- Product: a servo motor that is hosed down. This part covers the encoder at its rear and carries the encoder lead's outlet box.
- Datum: joint face on the end shield; distances run rearward.
- End shield: spigot 52.2 mm across, 5.5 mm long, with a 1.5 mm O-ring in a groove 50.2 mm across, centred at 2.5 mm. M3 threads at (±16, ±26.2), 5 mm deep.
- Encoder: 35 mm across, ends at 29 mm; its wires run round it out to 25 mm radius.
- Outlet box: sits on the +X side, centred at 19.25 mm. Its tongue is 26.1 mm long, 18.6 mm wide, 1.4 mm deep, corners R1, as welded; as moulded, the first 1 mm from the box is 0.1 mm larger on each side, and the last 0.4 mm is 0.13 mm smaller on each side, to lead it in. The joint must be permanent and tight. The lead enters at 25.3 mm and needs an 11 mm opening.
- Mounting screws: four M5 at (±24.75, ±24.75) hold the motor by its front flange, and are put in from the rear, past this part.
- Limits: 60 mm square, 45 mm long.
- IP65, 40 °C air on a warm motor.
- 20,000 a year.

The cap carries almost no load but has a complicated inside, so it is moulded in glass-filled PBT, flame class V0. That needs no paint and no machining.

The encoder ends at 29 mm. The room is 31.6 mm deep and the end wall 2.4 mm, which makes 34 mm in all. Draft is 0.75° inside and out. The bore starts at 52.6 mm and squeezes the O-ring by about a fifth.

M3 × 35 screws run the whole length, and their heads sink into notches 3.2 mm deep. Each hole is formed by two core pins that meet at 15 mm, so each pin stays short. The other four corners are cored out to avoid thick lumps.

A slide forms the recess for the box. It is 1.65 mm deep for a 1.4 mm tongue; the other 0.25 mm takes the melt of an ultrasonic weld. About 1.5 mm of wall remains behind it. The recess is moulded 25.9 × 18.4 mm, 0.1 mm smaller on each side than the tongue as welded; with the 0.1 mm that the tongue has extra, 0.2 mm a side melts. A recess of just the tongue's size, 26.1 × 18.6 mm, would leave the weld only the tongue's extra 0.1 mm a side to melt, half of what the joint is meant to have, and the joint could not be relied on to be strong or tight. The tongue's tip, 25.84 × 18.34 mm, still enters with 0.03 mm to spare on each side. The end has a shallow badge recess.

The model, in build123d:

```python
"""Encoder cap. z = 0 is the face on the end shield. melt: what the recess's wall has more as moulded, and loses in the weld; 0 draws the cap as welded, 0.1 as moulded."""

import math
from build123d import *

FLANGE = 60
SIDE_W = 39  # each flat side, between the reliefs for the mounting screws
SIDE_R = 2
RELIEF_R = 4
HOUSING_L = 65
LEAD_IN = 0.4
TIE_A, TIE_B = 26.2, 16  # shield screws lie at (A, B), cap screws at (B, A)
TIE_HOLE = 3.4
TIE_NOTCH = 6.4
SHIELD_T = 5
CAP_Z = HOUSING_L + SHIELD_T
CAP_L = 34
CAP_INSET = 0.55
CAP_DRAFT = 0.75
CAP_BORE = 52.6
CAP_END = 2.4
CAP_NOTCH = 3.2
BADGE = (14, 40, 0.5)
ENCODER_BOX = (28.5, 21, 8.3)  # long, wide, high
ENCODER_BOX_Z = 89.25
ENCODER_BOX_WALL = 2.2
TONGUE_T, TONGUE_H = 1, 1.4  # welded into the cap
FLASH_ROOM = 0.25
GLAND_Z = 95.3
BASE = (Align.CENTER, Align.CENTER, Align.MIN)
TOP = (Align.CENTER, Align.CENTER, Align.MAX)


def tan(degrees):
    return math.tan(math.radians(degrees))


def corners(x, y):
    return [(x, y), (-x, y), (-x, -y), (x, -y)]


CAP_SCREWS = corners(TIE_B, TIE_A)


def half_section(*points):
    """A section (radius, z) to revolve about Z; a third number rounds that corner."""
    with BuildSketch(Plane.XZ) as section:
        with BuildLine():
            Polyline(*[p[:2] for p in points], close=True)
        make_face()
        for r, z, radius in (p for p in points if len(p) > 2):
            fillet(section.vertices().sort_by_distance((r, z, 0))[0], radius)
    return section.sketch


def body_outline(inset, z):
    """The body's section: a square with a relief in each corner."""
    with BuildSketch(Plane.XY.offset(z)) as outline:
        Rectangle(FLANGE - 2 * inset, SIDE_W - 2 * inset)
        Rectangle(SIDE_W - 2 * inset, FLANGE - 2 * inset)
        from_axis = lambda v: round(math.hypot(v.X, v.Y), 3)
        fillet(outline.vertices().group_by(from_axis)[0], RELIEF_R)
        fillet(outline.vertices().group_by(from_axis)[-1], SIDE_R)
    return outline.sketch


def head_notches(screws, z):
    """Room for four screw heads, each open to its corner."""
    with BuildSketch(Plane.XY.offset(z)) as notches:
        reach = 2 * TIE_NOTCH
        with Locations([(x + math.copysign(reach - TIE_NOTCH, x) / 2, y + math.copysign(reach - TIE_NOTCH, y) / 2) for x, y in screws]):
            RectangleRounded(reach, reach, TIE_NOTCH / 2)
    return notches.sketch


def side_plane(x, z):
    """A plane on the side of the outlets, with its x along the motor."""
    return Plane(origin=(x, 0, z), x_dir=(0, 0, 1), z_dir=(1, 0, 0))


BOX_ON_CAP = Pos(FLANGE / 2 - CAP_INSET, 0, 0) * Rot(0, -CAP_DRAFT, 0) * side_plane(0, ENCODER_BOX_Z - CAP_Z).location
TONGUE = [size - 2 * (ENCODER_BOX_WALL - TONGUE_T) for size in ENCODER_BOX[:2]]
CAP_CABLE_HOLE = 11


def cap_opening(melt):
    """What a slide forms in the cap's side: the recess for the box's tongue, and the way for the lead."""
    with BuildPart() as opening:
        with BuildSketch(Plane(BOX_ON_CAP).offset(-TONGUE_H - FLASH_ROOM)):
            RectangleRounded(*[size - 2 * melt for size in TONGUE], 1 - melt)
        extrude(amount=TONGUE_H + 1)
        with BuildSketch(side_plane(FLANGE / 2 - 1, GLAND_Z - CAP_Z)):
            Circle(CAP_CABLE_HOLE / 2 + 0.1)
        extrude(amount=-4.5, taper=2)
    return opening.part


def cap_room():
    deep = CAP_L - CAP_END
    return half_section((0, 0), (CAP_BORE / 2 + LEAD_IN, 0), (CAP_BORE / 2, 1), (CAP_BORE / 2 - (deep - 1) * tan(CAP_DRAFT), deep, 0.8), (0, deep))


CAP_CORINGS = corners(TIE_A - 0.5, TIE_B - 0.8)
CAP_HOLE_STEP = 15  # where the core pins of the screw holes meet
melt = 0.1  # as moulded; the tongue has as much extra, so 0.2 a side melts

seat, r = CAP_L - CAP_NOTCH, TIE_HOLE / 2 - 0.05
with BuildPart() as cap:
    extrude(body_outline(CAP_INSET, 0), amount=CAP_L, taper=CAP_DRAFT)
    fillet(cap.edges().group_by(Axis.Z)[-1], 0.5)
    extrude(head_notches(CAP_SCREWS, seat), amount=CAP_NOTCH, taper=-1, mode=Mode.SUBTRACT)
    revolve(cap_room(), Axis.Z, mode=Mode.SUBTRACT)
    with Locations(CAP_SCREWS):
        Cone(r + 0.14, r, CAP_HOLE_STEP, align=BASE, mode=Mode.SUBTRACT)
    with Locations([(x, y, seat) for x, y in CAP_SCREWS]):
        Cone(r, r + 0.14, seat - CAP_HOLE_STEP, align=TOP, mode=Mode.SUBTRACT)
    # the other four corners are cored out
    with Locations(CAP_CORINGS):
        Cone(2.1, 1.8, CAP_L - CAP_END - 1, align=BASE, mode=Mode.SUBTRACT)
    with BuildSketch(Plane.XY.offset(CAP_L)) as badge:
        Rectangle(*BADGE[:2])
        fillet([v for v in badge.vertices() if v.X * v.Y < 0], 4)
        fillet([v for v in badge.vertices() if v.X * v.Y > BADGE[0] * BADGE[1] / 4 - 0.1], 0.5)
    extrude(amount=-BADGE[2], mode=Mode.SUBTRACT)
    add(cap_opening(melt), mode=Mode.SUBTRACT)

result = cap.part
```
